- One sheet of the stator core in a small fan motor: eight make a 4 mm stack. The magnet turns outside it.
- Magnet: four poles, 25 mm bore, 2,000 rpm, so the field in the sheet alternates at 67 Hz.
- Inside: a plastic tube, 8.8 mm in diameter. Its key runs from the centre line to 1 mm on one side, out to 5 mm radius, and sets the stator's angle. As it passes the key, the magnet turns from the centre line toward that side.
- Four coils, one to a pole, wound in place over a plastic liner that is 0.9 mm thick with its play.
- The rotor must never park at a dead point, where the coils can't start it. All sheets must lie the same way up.
- 1.6 million a year.

An alternating field asks for thin, insulated sheets: electrical steel M400-50A, 0.5 mm, phosphated. A compound die cuts bore and outline in one stroke, so they stay concentric.

The outside is 24 mm, which leaves a 0.5 mm air gap. Four teeth, 3 mm wide, run from a 12.4 mm yoke to pole shoes 1.4 mm thick. The 2.4 mm openings between the shoes let the wire in.

One horn of each shoe is cut back by a flat, up to 0.4 mm deep. The gap is wider there, so the magnet comes to rest a few degrees past the dead point and can start.

That works only if every flat lies on the same side. The keyway is therefore off centre like the key, and a sheet turned over won't go on. The bore is 8.78 mm, a light press that centres the sheet. The key holds it against turning.

CAD program (CadQuery, mm):

```python
"""Lamination."""

import cadquery as cq

PLAY = 0.1
PRESS = 0.04
TUBE_D = 8.8
KEY_W = 1
KEY_R = 4.9
STATOR_D, YOKE_D, SHOE_R, TOOTH_W, SLOT_W, START_GAP = 24, 12.4, 10.6, 3, 2.4, 0.4
LAMINATION_T = 0.5


def stator_plan(skin=0):
    """Yoke, four teeth and their pole shoes. A skin would thicken all that faces the slots; the bare sheet has none."""
    ring = cq.Workplane("XY").circle(STATOR_D / 2).circle(SHOE_R - skin).extrude(LAMINATION_T)
    slots = (
        cq.Workplane("XY")
        .polarArray(SHOE_R, 45, 360, 4)
        .rect(2 * SLOT_W, SLOT_W)
        .extrude(LAMINATION_T)
    )
    teeth = cq.Workplane("XY").rect(2 * (SHOE_R + PLAY), TOOTH_W + 2 * skin).extrude(LAMINATION_T)
    yoke = cq.Workplane("XY").circle(YOKE_D / 2 + skin).extrude(LAMINATION_T)
    return (
        ring.cut(slots)
        .union(teeth)
        .union(teeth.rotate((0, 0, 0), (0, 0, 1), 90))
        .union(yoke)
    )


bore = cq.Workplane("XY").circle((TUBE_D - PRESS / 2) / 2).extrude(LAMINATION_T)

# the keyway lies off centre, so that a sheet fits one way up only
keyway = (
    cq.Workplane("XY")
    .moveTo(0, KEY_W / 2)
    .rect(KEY_R + 1.5 * PLAY, KEY_W + 2 * PLAY, centered=(False, True))
    .extrude(LAMINATION_T)
)

# a wider gap at the entering horn parks the rotor past its dead point
start_gaps = (
    cq.Workplane("XY")
    .polarArray(STATOR_D / 2 - START_GAP, -35, 360, 4)
    .rect(START_GAP + PLAY, SHOE_R, centered=(False, True))
    .extrude(LAMINATION_T)
)

lamination = stator_plan().cut(bore).cut(keyway).cut(start_gaps)

result = lamination
```
